The tilting camera head of a small drone is a box in two halves. This is the rear half. It closes the box behind the camera module and must swing with it from level to straight down.

Datum: the tilt axis is x, y points to the lens, z up.
- The front half ends at y = −3. It is 19.8 mm wide and 16 mm high there, with 1.2 mm walls.
- Its two bosses, with 1.1 mm pilot holes, end at y = −3 at (x, z) = (7.1, 3.8) and (−7.1, −3.8). They take 1.4 × 5 mm screws with 2.7 mm heads.
- The camera module's back is at y = 1.
- The bay's rear wall stands 9.6 mm behind the axis, and the head has 0.1 mm of play toward it.
- The whole head weighs 4 g, so loads are small. Seen from outside, the two halves should line up.

One per aircraft, 100,000 a year.

Swinging room decides the outside. A square rear corner at 8 mm by 8 mm would sweep a radius of 11.3 mm and hit the bay wall. Rounding both rear edges to 4.8 mm brings the sweep down to 3.2 × √2 + 4.8 = 9.3 mm, which passes the wall at 9.6 mm even with the play.

The part is an ABS shell with 1.2 mm walls, moulded open toward the seam, and it continues the front half's outline. The screws enter from behind through deep wells, so their heads stay inside the rounded outline. Each head bears on 1.2 mm of material right at the seam, which leaves 3.8 mm of a 5 mm screw in the front's boss.

Two ribs, one at the top and one at the bottom, run 1.3 mm past the seam with under 0.1 mm of gap. They line the halves up in height before the screws are driven. Sideways only the screws do so, and their 1.6 mm holes leave 0.1 mm of play each way.

The back of each rib runs in two straight lines, which meet at a corner deep in the wall, so that both lie at least 0.15 mm inside it. With that corner 0.3 mm further in each way, they would cut across the shell's rounded inside and leave two slits, up to 0.06 mm wide, which no mould can form.

CAD program (FreeCAD, mm):

```python
"""Camera back."""

import math
import FreeCAD as App
import Part
from FreeCAD import Vector

WALL = 1.2
CAMERA_W = 19.8
CAMERA_R = 8
CAMERA_SEAM = -3
CAMERA_SCREWS = [(7.1, 3.8), (-7.1, -3.8)]
SMALL_CLEAR = 1.6
SMALL_WELL = 3.1


def slope(degrees):
    return math.tan(math.radians(degrees))


def peg(d, x, z, y0, y1, draft=0.5):
    """A boss or core pin: d across at its tip y0, growing toward its root y1."""
    length = abs(y1 - y0)
    base, axis = Vector(x, y0, z), Vector(0, y1 - y0, 0)
    if not draft:
        return Part.makeCylinder(d / 2, length, base, axis)
    return Part.makeCone(d / 2, d / 2 + length * slope(draft), length, base, axis)


def across(profile, half=60):
    """A side profile (y, z) carried right across the body."""
    points = [Vector(-half, y, z) for y, z in profile]
    return Part.Face(Part.makePolygon(points + points[:1])).extrude(Vector(2 * half, 0, 0))


def camera_case(wall):
    """The camera's head behind the seam, or with wall the room in it."""
    r, half, corner = CAMERA_R - wall, CAMERA_W / 2 - wall, 4.8 - wall
    mid = corner * (1 - math.sqrt(0.5))

    def at(y, z):
        return Vector(-half - 1, y, z)

    side = Part.Wire([
        Part.LineSegment(at(CAMERA_SEAM, -r), at(CAMERA_SEAM, r)).toShape(),
        Part.LineSegment(at(CAMERA_SEAM, r), at(corner - r, r)).toShape(),
        Part.Arc(at(corner - r, r), at(mid - r, r - mid), at(-r, r - corner)).toShape(),
        Part.LineSegment(at(-r, r - corner), at(-r, corner - r)).toShape(),
        Part.Arc(at(-r, corner - r), at(mid - r, mid - r), at(corner - r, -r)).toShape(),
        Part.LineSegment(at(corner - r, -r), at(CAMERA_SEAM, -r)).toShape(),
    ])
    body = Part.Face(side).extrude(Vector(2 * half + 2, 0, 0))

    right = [(half, CAMERA_SEAM + 1), (half, CAMERA_SEAM - 0.1), (half - 0.1, -r - 1)]
    outline = right + [(-x, y) for x, y in reversed(right)]
    points = [Vector(x, y, -r - 1) for x, y in outline]
    plan = Part.Face(Part.makePolygon(points + points[:1])).extrude(Vector(0, 0, 2 * r + 2))
    return body.common(plan)


# the screw bosses stand in the room
room = camera_case(WALL)
for x, z in CAMERA_SCREWS:
    room = room.cut(peg(SMALL_WELL + 2, x, z, CAMERA_SEAM, -CAMERA_R))
back = camera_case(0).cut(room)

inside = CAMERA_R - WALL - 0.08  # two ribs run on past the seam, and pilot the front; their backs lie wholly in the wall
for turn in (0, 180):
    rib = across([(0.6 - CAMERA_R, inside - 3.4), (-5.8, inside - 0.3), (CAMERA_SEAM, inside + 0.4), (CAMERA_SEAM, inside), (CAMERA_SEAM + 0.9, inside - 0.02),
                  (CAMERA_SEAM + 1.3, inside - 0.4), (CAMERA_SEAM + 1.3, inside - 1.3), (-5.5, inside - 3.4)], 0.5)
    rib.rotate(Vector(0, 0, 0), Vector(0, 1, 0), turn)
    back = back.fuse(rib)
back = back.removeSplitter()

for x, z in CAMERA_SCREWS:
    back = back.cut(peg(SMALL_WELL, x, z, CAMERA_SEAM - WALL, -CAMERA_R - 1))
    back = back.cut(peg(SMALL_CLEAR, x, z, -CAMERA_R, 0, 0))

result = back.removeSplitter()
Part.show(result)
```
